- Lower part of a small walking robot's leg, between a bracket and a rubber foot cap.
- Datum: the shaft's upper end, z 0, pointing down the leg.
- The bracket has a 10.2 mm bore, 12 mm deep. An M3 × 12 screw on the axis enters the shaft by 6.2 mm and pulls it to the bottom.
- The cap is bought: 14.5 mm outside, bore 8.5 mm and 10 mm deep. Its mouth belongs at z 38. It is pushed on and must stay on while walking.
- Side load up to 14.7 N at z 47.5.
- The shaft must be held against turning while its screw is tightened.
- Each leg lifts its own shaft at every step, so weight counts; the robot has eight.
- Eight a year.

This is a round part with a thread in one end and a stub at the other, so I turn it from 6061-T6 bar. It weighs about 10 g. In steel it would be 19 g heavier, or 0.15 kg over eight legs.

The body is 10 mm in diameter, to suit the bore. Bending is greatest at the bracket's mouth: 14.7 N × 35.5 mm on a 98 mm³ section gives 5 MPa, so strength doesn't set the size.

The M3 thread is 8 mm deep, with the core drilled to 11 mm, so the screw can't bottom. A 13 mm collar from z 35 to 38 gives the cap a shoulder and stops it climbing the shaft. The 9 mm stub stretches the 8.5 mm bore, and the rubber sinks into a groove 7.8 mm in diameter and 4 mm wide, which keeps the cap on.

A 2 mm cross hole at z 28 takes a tommy bar for tightening.

The model, in CadQuery:

```python
"""Foot shaft."""

import math
import cadquery as cq

SHAFT_D, SHAFT_LENGTH, SHAFT_COLLAR_D, SHAFT_COLLAR = 10, 48, 13, (35, 38)
SHAFT_STUB_D, SHAFT_TAP, SHAFT_DRILL, SHAFT_CROSS_HOLE, SHAFT_CROSS_D = 9, 8, 11, 28, 2
STUB_GROOVE_D = 7.8
STUB_GROOVE = (40, 44)
M3_CORE = 2.5
EDGE = 0.5


def drill_point(d):
    """Height of the cone that a 118 degree drill leaves."""
    return d / 2 / math.tan(math.radians(59))


def turned(profile):
    """A half section of (radius, z) corners, revolved about z."""
    return cq.Workplane("XZ").polyline(profile).close().revolve(360, (0, 0, 0), (0, 1, 0))


def make_foot_shaft():
    """From its seated end at z = 0 to the stub inside the cap."""
    r, collar, stub, neck = SHAFT_D / 2, SHAFT_COLLAR_D / 2, SHAFT_STUB_D / 2, STUB_GROOVE_D / 2
    shaft = turned([
        (1.5, 0), (r - EDGE, 0), (r, EDGE), (r, SHAFT_COLLAR[0]),
        (collar - EDGE, SHAFT_COLLAR[0]), (collar, SHAFT_COLLAR[0] + EDGE),
        (collar, SHAFT_COLLAR[1]), (stub, SHAFT_COLLAR[1]),
        (stub, STUB_GROOVE[0]), (neck, STUB_GROOVE[0]), (neck, STUB_GROOVE[1]), (stub, STUB_GROOVE[1]),
        (stub, SHAFT_LENGTH - 1), (stub - 1, SHAFT_LENGTH), (0, SHAFT_LENGTH),
        (0, SHAFT_DRILL + drill_point(M3_CORE)), (M3_CORE / 2, SHAFT_DRILL),
        (M3_CORE / 2, SHAFT_TAP), (1.5, SHAFT_TAP),
    ])
    cross_hole = (
        cq.Workplane("YZ")
        .center(0, SHAFT_CROSS_HOLE)
        .circle(SHAFT_CROSS_D / 2)
        .extrude(SHAFT_D, both=True)
    )
    return shaft.cut(cross_hole)


result = make_foot_shaft()
```
